The removable wing of an unmanned aircraft needs a flat seat on top of the fuselage. Lengths run aft from the middle of the front frame.

- Two 6 mm frames, at 0 and 110, reach up to the plate with 20 mm tabs at ±48 mm.
- Behind the second frame, two 6 mm bearers support it at ±58 mm.
- Wing bolts are M6, 80 mm each side: the front pair at -34 passes into metal hangers below; the rear pair at 204 fastens to this plate.
- At 4 g the wing bears on the rear with about 320 N.
- The wing's leads, with plugs 24 × 14 mm, hang within 30 mm of the middle from the front end back to 95, and lift out with the wing.
- Servo and ignition units behind the second frame are reached from above.
- The shell allows about 110 mm each side at the front and 90 at the rear.
- Fuel may reach it.

This is a seat first and a fastening second, because the hangers take the front bolts' pull. I cut it by laser from 6 mm plywood and varnish it.

It runs from -55 to 240 and follows the shell, from about 218 mm wide at the front to 179 at the rear, so that both bolt pairs have wood round them.

The front bolts pass through 6.6 mm holes. The rear ones have 7.5 mm holes for T-nuts pressed in from below, whose flanges pull up on the plate. The wing's 320 N passes to the bearers, 22 mm inboard of the bolts.

A 60 mm channel, open at the front, runs into a wider opening between the frames, so the plugs can rise with the wing. A third opening, 92 × 88 mm, gives reach to the units behind. Four slots take the frames' tabs.

The part in CadQuery (millimetres):

```python
"""Wing plate, with its underside on z = 0.

x runs aft from the fuselage's nose tip; the middle of the front frame, from which the brief counts, is at x = 1190.
"""

import math
import cadquery as cq

SIDES = (-1, 1)  # left, right
PLY_THICK = 6
SLOT_PLAY = 0.2  # of a tab or half lap
CLEAR = {3: 3.4, 4: 4.5, 5: 5.5, 6: 6.6}  # clearance holes
T_NUT_BARREL = {5: 6.5, 6: 7.5}
POD_ROWS = [(0, 4, 257, 265, 2, 2), (3, 16, 245, 278, 2, 2), (12, 31, 233, 296, 2.1, 2.2), (50, 60, 218, 327, 2.3, 2.6),
            (110, 83, 206, 359, 2.5, 3), (200, 102, 197, 394, 2.7, 3.5), (300, 113, 193, 420, 2.9, 4), (400, 118, 191, 441, 3, 4.3),
            (520, 120, 190, 455, 3, 4.5), (700, 120, 190, 467, 3, 4.5), (900, 120, 191, 473, 3, 4.5), (1070, 120, 193, 476, 3.2, 4.5),
            (1200, 120, 196, 473, 3.4, 4.5), (1270, 119, 198, 468, 3.7, 4.5), (1340, 114, 209, 460, 4, 4.5), (1430, 100, 237, 447, 4.5, 4.5),
            (1534, 80, 272, 431, 5, 4.5), (1640, 59, 308, 415, 5, 4.5)]
POD_WALL = 1.45
POD_DRAFT = 2  # from the seam of the halves
POD_GLUE = 0.15
TANK_FRAME_X = 1190
REAR_FRAME_X = 1300
TAB = 20
WING_PLATE_X = (1135, 1430)
LEAD_CHANNEL = (30, 398)
WING_X = 1054
WING_Z = 422
WING_BOLT_U = (102, 340)
WING_BOLT_Y = 80


def sin(degrees):
    return math.sin(math.radians(degrees))


def cos(degrees):
    return math.cos(math.radians(degrees))


def tan(degrees):
    return math.tan(math.radians(degrees))


def middle(pair):
    return (pair[0] + pair[1]) / 2


def extent(pair):
    return pair[1] - pair[0]


def about(centre, size):
    return centre - size / 2, centre + size / 2


def panel(across, up, radius=0):
    """A rectangular block, as thick as the plate, from and to the given coordinates."""
    block = (
        cq.Workplane("XY")
        .box(extent(across), extent(up), PLY_THICK, centered=(True, True, False))
        .translate((middle(across), middle(up), 0))
    )
    return block.edges("|Z").fillet(radius) if radius else block


def pod_row(x):
    """Half width, belly, back and fullness at x, on curves that never overshoot the rows."""
    roots = [math.sqrt(row[0] + 0.2) for row in POD_ROWS]
    rates = [[(v - u) / (q - p) for u, v in zip(a[1:], b[1:])] for a, b, p, q in zip(POD_ROWS, POD_ROWS[1:], roots, roots[1:])]
    slopes = [rates[0], *([2 * p * q / (p + q) if p * q > 0 else 0 for p, q in zip(a, b)] for a, b in zip(rates, rates[1:])), rates[-1]]
    root = math.sqrt(x + 0.2)
    k = min(max(sum(r <= root for r in roots) - 1, 0), len(rates) - 1)
    h = roots[k + 1] - roots[k]
    t = (root - roots[k]) / h
    return [(1 + 2 * t) * (1 - t) ** 2 * a + t * (1 - t) ** 2 * h * p + t * t * (3 - 2 * t) * b + t * t * (t - 1) * h * q
            for a, b, p, q in zip(POD_ROWS[k][1:], POD_ROWS[k + 1][1:], slopes[k], slopes[k + 1])]


def pod_point(x, angle):
    """On the right half's outside; the angle runs from -90 at the belly to 90 on the back."""
    half, belly, back, upper, lower = pod_row(x)
    n = upper if angle > 0 else lower
    r = (abs(cos(angle)) ** n + abs(sin(angle)) ** n) ** (-1 / n)
    y = half * r * cos(angle)
    return cq.Vector(x, y, (belly + back) / 2 + ((back - belly) / 2 - y * tan(POD_DRAFT)) * r * sin(angle))


def pod_normal(x, angle):
    around = pod_point(x, min(angle + 0.01, 90)) - pod_point(x, max(angle - 0.01, -90))
    return around.cross(pod_point(x + 0.01, angle) - pod_point(x - 0.01, angle)).normalized()


def room_half_width(x, z):
    """How far a level plate may reach from the middle."""
    low, high = -90, 90
    for _ in range(24):
        angle = (low + high) / 2
        low, high = (angle, high) if pod_point(x, angle).z < z else (low, angle)
    return round(pod_point(x, angle).y - (POD_WALL + POD_GLUE) / pod_normal(x, angle).y, 1)


WING_TABS = (-48, 48)

widths = [(x, room_half_width(x, WING_Z)) for x in (WING_PLATE_X[0], TANK_FRAME_X, 1250, REAR_FRAME_X, 1340, 1380, WING_PLATE_X[1])]
plate = (
    cq.Workplane("XY")
    .polyline([(x, -y) for x, y in widths] + widths[::-1])
    .close()
    .extrude(PLY_THICK)
    .cut(panel((TANK_FRAME_X + 16, REAR_FRAME_X - 12), (-76, 76), 12))  # the wing's leads come down here
    .cut(panel((WING_PLATE_X[0], REAR_FRAME_X - 40), about(0, 2 * LEAD_CHANNEL[0])))
    .cut(panel((REAR_FRAME_X + 18, WING_PLATE_X[1] - 20), (-44, 44), 16))
    .pushPoints([(x, y) for x in (TANK_FRAME_X, REAR_FRAME_X) for y in WING_TABS])
    .rect(PLY_THICK + SLOT_PLAY, TAB + SLOT_PLAY)
    .cutThruAll()
)
for u, d in zip(WING_BOLT_U, (CLEAR[6], T_NUT_BARREL[6])):
    plate = plate.pushPoints([(WING_X + u, side * WING_BOLT_Y) for side in SIDES]).circle(d / 2).cutThruAll()

result = plate
```
